- Landing leg of a 38 kg spraying drone, leaning 23.2° from upright.
- Datum: its top end, on a shoulder in a socket with a 19.2 mm bore that grips the first 37 mm.
- An M3 bolt crosses the socket at 24 mm.
- A clamp for the tank's rail sits at 164.4 mm, with 4 mm pips entering from both sides.
- The foot clamp has its shoulder at 459.4 mm and the same pips 12 mm before it. The skid's axis is 21 mm further on.
- The bolt's axis is turned 24.3° from square to the pips, one way at two corners of the machine and the other way at the rest.
- Landing: 800 N upward at the skid. The leg must not stay bent.
- Outdoors, wet. 1,200 a year, preferably of one kind.

The bend at the socket's mouth is 800 N x sin 23.2° x 443 mm = 139 N m. A 19.05 mm tube with a 1.3 mm wall has a modulus of 301 mm³, so it sees 460 MPa. Ordinary 6061 yields at 276 MPa and would stay bent. 7075-T6 yields near 500 MPa, so it springs back, with little to spare.

The tube is sawn to 459.4 mm and drilled in a jig. The pips get 4.2 mm holes through both walls. At the rail clamp the net section sees up to 470 MPa, and more at the hole's edge, so a drop test must show whether it stays sound there.

At the top are two 3.4 mm bolt holes, one for each hand, 48.7° apart. Each leg uses one of them. That costs one more drilling and makes a single leg fit all four corners.

The part in FreeCAD (millimetres):

```python
"""Leg. Its top has a bolt hole for either hand, so that one leg fits all four corners."""

from math import cos, degrees, radians, sin
import FreeCAD as App
import Part
from FreeCAD import Vector

CLEAR = {3: 3.4, 4: 4.5, 5: 5.5}  # clearance holes by screw size
ARM_Z = 500
SMALL_D, SMALL_WALL = 19.05, 1.0
CLAMP_H = 50
PLATE_T = 2.28
LOWER_Z = ARM_Z - CLAMP_H / 2 - PLATE_T
LEG_R = 141
LEG_LEAN = 21
LEG_RAKE = 10
LEG_SEAT = 18
LEG_WALL = 1.3
LEG_BOLT = 42
FOAM_D = 29
RAIL_Z = 305
SKID_Z = FOAM_D / 2
TEE_TUBE = 21
PIP_HOLE = 4.2
PIP_IN = 12


def polar(r, angle):
    return r * cos(radians(angle)), r * sin(radians(angle))


def on_axis(radius, point, way):
    return Part.makeCylinder(radius, 2 * SMALL_D, point - way * SMALL_D, way)


def leg_way(sx, sy):
    lean, rake = radians(LEG_LEAN), radians(LEG_RAKE)
    return Vector(sx * sin(lean) * cos(rake), sy * sin(rake), -cos(lean) * cos(rake))


def leg_at(sx, sy, z):
    x, y = polar(LEG_R, 30)
    return Vector(sx * x, sy * y, LOWER_Z) + leg_way(sx, sy) * ((z - LOWER_Z) / leg_way(sx, sy).z)


def leg_out(sx, sy):
    return Vector(leg_way(sx, sy).x, leg_way(sx, sy).y, 0).normalize()


def leg_across(sx, sy):
    """The axis of a leg's pip holes: square to the leg and to the skids."""
    return leg_way(sx, sy).cross(Vector(0, 1, 0)).normalize() * sx


LEG_L = (leg_at(1, 1, SKID_Z) - leg_at(1, 1, LOWER_Z)).Length - LEG_SEAT - TEE_TUBE
LEG_PIPS = [(leg_at(1, 1, RAIL_Z) - leg_at(1, 1, LOWER_Z)).Length - LEG_SEAT, LEG_L - PIP_IN]  # from its top
LEG_TWIST = abs(90 - degrees(leg_across(1, 1).getAngle(App.Rotation(Vector(0, 0, 1), 90).multVec(leg_out(1, 1)))))  # of the leg in its socket, to one side or the other


def small_tube(length, pips=(), wall=SMALL_WALL):
    """From z = 0 down, drilled along X for the tees' pips."""
    base = Vector(0, 0, -length)
    tube = Part.makeCylinder(SMALL_D / 2, length, base)
    tube = tube.cut(Part.makeCylinder(SMALL_D / 2 - wall, length, base))
    for down in pips:
        tube = tube.cut(on_axis(PIP_HOLE / 2, Vector(0, 0, -down), Vector(1, 0, 0)))
    return tube


result = small_tube(LEG_L, LEG_PIPS, LEG_WALL)
for s in (1, -1):
    way = Vector(*polar(1, 90 + s * LEG_TWIST), 0)
    result = result.cut(on_axis(CLEAR[3] / 2, Vector(0, 0, LEG_SEAT - LEG_BOLT), way))

Part.show(result)
```
